Where the turning head meets the robot's deck we need a ring that holds the deck down, hides its screws and limits the head's turn to 93° each way.

Datum: pan axis at the deck's top face, x right, y forward. The deck has a 56 mm hole. M4 posts stand beneath it at (62, 0), (-62, 0), (-30, -54) and (0, 62). The head's turntable, 156 in diameter, turns with its underside at z = 11. A 5 mm pin hangs from it to z = 3, at 42 from the axis, straight ahead at mid-range. The drive can press it against a stop with 3 N m.

A hub 50 in diameter turns in the middle. Its set screw, at z = 2 and facing straight back at mid-range, must be reached from outside with a hex key, so that the head can be lifted off. The deck is flat to 100 mm ahead of the axis. Painted finish, indoors, 150 a year.

Screw seats, a curved stop and a key passage all fit in one low ring. I print it in PA12 powder, then fill and paint it; at 150 a year no tool is needed.

The ring is 170 mm across and 10 mm high, 1 mm below the turntable, and its bore matches the deck's 56 mm hole. The top is 3 mm thick. Solid bosses 14 mm across take the four M4 screws, with their heads in recesses 5 mm deep, clear of the turntable.

The pin runs in a groove 6 mm wide with its floor at z = 2. The groove reaches 96.4° each way: 93° of turn plus the pin's own half width. At 3 N m the pin presses on its end with 3/0.042 = 71 N, taken by a solid band 12 mm wide.

A passage 4.5 mm square leads in from the left rear, between two screws and beyond the groove's end, for the key. The set screw faces it when the head is turned 60° to the right.

The part in CadQuery (millimetres):

```python
"""Pan collar. Clamps the deck to its four posts and hides their screws. The head's stop pin runs in its groove."""

import math
import cadquery as cq


def about(centre, size):
    return centre - size / 2, centre + size / 2


CLEAR = {3: 3.4, 4: 4.5, 5: 5.5, 6: 6.6, 8: 9}
COUNTERBORE = {3: 6.5, 4: 8, 5: 10, 6: 11}
PAN_AT = (0, 75)
PAN_RANGE = 90
STOP_PAST = 3
PAN_STOP = PAN_RANGE + STOP_PAST
STOP_PIN = 5
PAN_STOP_R = 42
COLLAR_D, COLLAR_H, COLLAR_BORE, DECK_POSTS = 170, 10, 56, [(62, PAN_AT[1]), (-62, PAN_AT[1]), (-30, PAN_AT[1] - 54), (0, PAN_AT[1] + 62)]
KEY_WAY, KEY_WAY_TURN = 4.5, 210  # a key reaches the pan hub's set screw here, and the head lifts off whole

r, (inner, outer), groove = COLLAR_D / 2, about(PAN_STOP_R, 12), about(PAN_STOP_R, STOP_PIN + 1)
reach = PAN_STOP + math.degrees(math.asin(STOP_PIN / 2 / PAN_STOP_R))
posts = [(x - PAN_AT[0], y - PAN_AT[1]) for x, y in DECK_POSTS]

collar = (
    cq.Workplane("XZ")
    .polyline([
        (COLLAR_BORE / 2, 0),
        (COLLAR_BORE / 2 + 3, 0),
        (COLLAR_BORE / 2 + 3, COLLAR_H - 3),
        (r - 6, COLLAR_H - 3),
        (r - 3, 0),
        (r, 0),
        (r - 1, COLLAR_H),
        (COLLAR_BORE / 2, COLLAR_H),
    ])
    .close()
    .revolve(360, (0, 0), (0, 1))
    .faces(">Z")
    .edges(cq.selectors.RadiusNthSelector(-1))
    .fillet(5)
)

stop_ring = cq.Workplane("XY").circle(outer).circle(inner).extrude(COLLAR_H - 1)
stop_groove = (
    cq.Workplane("XZ")
    .polyline([(groove[0], 2), (groove[1], 2), (groove[1], COLLAR_H), (groove[0], COLLAR_H)])
    .close()
    .revolve(2 * reach, (0, 0), (0, 1))
    .rotate((0, 0, 0), (0, 0, 1), 90 - reach)
)
collar = collar.union(stop_ring).cut(stop_groove)

bosses = cq.Workplane("XY").pushPoints(posts).circle(14 / 2).extrude(COLLAR_H - 1)
collar = (
    collar.union(bosses)
    .copyWorkplane(cq.Workplane("XY", origin=(0, 0, COLLAR_H)))
    .pushPoints(posts)
    .cboreHole(CLEAR[4], COUNTERBORE[4], 5)
)

key_way = (
    cq.Workplane("XY")
    .box(r + 1, KEY_WAY, KEY_WAY, centered=(False, True, False))
    .rotate((0, 0, 0), (0, 0, 1), KEY_WAY_TURN)
)

result = collar.cut(key_way)
```
